- Closes the belt room in the side of a welding robot's shoulder against spatter, dust and fingers. It comes off for belt work.
- Datum: the driven pulley's axis, on the flat face of the casting; x to the rear, z up.
- The face's outline lies 0.3 inside a band round circles (x, z, radius): (0, 0, 41), (87, −118, 9), (193, −119, 8), (193, −42, 8), (39, 20, 16).
- M4 threads at (24, −64), (88, −117), (193, −117), (193, −42), (99, 0), (47, 24), and one at (−21.9, 21.9) behind a spacer, 6 across and 10 long, that ends level with the face.
- The driven pulley, 50 across with its belt, and a motor pulley, 23 across at (138, −48), stand 5 mm out of the face and turn at up to 3,000 rpm.
- No load but handling. 300 a year.

Rotating pulleys stand 5 mm proud of the casting, so a flat sheet won't do: the cover must be a shallow tray. I mill it from 6061 plate, 9 thick. A die or press tool for a tray of this outline would have only 300 pieces a year to pay for it.

The hollow is 6.5 deep, which clears the pulleys by 1.5 and leaves a 2.5 mm skin. The rim is 4.2 wide and follows the casting's outline.

Seven bosses stay standing in the hollow, blended into the rim where they meet it. The M4 heads sink 4.5 deep and bear on 4.5 of metal. The seventh boss lands on the spacer and holds the broad round end, which has no thread in the casting's face.

The outer edge is rounded to 4 mm. The cover is tumbled and painted.

The model, in CadQuery:

```python
"""Near shoulder cover.

The driven pulley's axis lies at x = -175, z = 235. The casting's face is y = 0, and the cover stands out from it toward -y.
"""

import math
import cadquery as cq

J2_X, J2_Z = -175, 235
CLEARANCE = 4.5
COUNTERBORE = 8
CUP20_PCD = 62  # size 20, behind the driven pulley; only its screw circle, 62 across, is used here: the spacer's thread stands on it
COVER_T = 9
COVER_DEPTH = 6.5
CHEEK = [(J2_X, J2_Z, 41), (-88, 117, 9), (18, 116, 8), (18, 193, 8), (-136, 255, 16)]
CHEEK_SCREWS = [(-151, 171), (-87, 118), (18, 118), (18, 193), (-76, 235), (-128, 259)]
NOSE_SCREW_ANGLE = 135


def polar(r, angle):
    return r * math.cos(math.radians(angle)), r * math.sin(math.radians(angle))


def outline(circles, grow=0):
    """A band laid anticlockwise round circles (u, v, r)."""
    normals = []
    for (ua, va, ra), (ub, vb, rb) in zip(circles, circles[1:] + circles[:1]):
        du, dv = ub - ua, vb - va
        normals.append(math.degrees(math.atan2(dv, du) - math.acos((ra - rb) / math.hypot(du, dv))))
    band = cq.Workplane("XZ")
    for k, (u, v, r) in enumerate(circles):
        come, go = normals[k - 1], normals[k]
        turn = (go - come) % 360
        arc = []
        for t in (0, 0.5, 1):
            du, dv = polar(r + grow, come + turn * t)
            arc.append((u + du, v + dv))
        start, middle, end = arc
        band = band.lineTo(*start) if k else band.moveTo(*start)
        band = band.threePointArc(middle, end)
    return band.close()


def lobed(circles, grow, points, r, blend):
    """A room's outline with a boss of radius r left at each point, blended into the wall."""
    bosses = cq.Workplane("XZ").pushPoints(points).circle(r + blend).extrude(1)
    middle = outline(circles, grow - blend).extrude(1).cut(bosses)
    return middle.faces(">Y").wires().toPending().offset2D(blend, "arc")


NOSE_SCREW = (J2_X + polar(CUP20_PCD / 2, NOSE_SCREW_ANGLE)[0], J2_Z + polar(CUP20_PCD / 2, NOSE_SCREW_ANGLE)[1])
COVER_EDGE, COVER_SEAT = 4, 4.5

screws = [NOSE_SCREW, *CHEEK_SCREWS]
room = lobed(CHEEK, -4.5, screws, 5.2, 3.2).extrude(COVER_DEPTH, combine=False)

cover = outline(CHEEK, -0.3).extrude(COVER_T).faces("<Y").edges().fillet(COVER_EDGE).cut(room)

result = (
    cover.copyWorkplane(cq.Workplane("XZ", origin=(0, -COVER_T, 0)))
    .pushPoints(screws)
    .cboreHole(CLEARANCE, COUNTERBORE, COVER_T - COVER_SEAT)
)
```
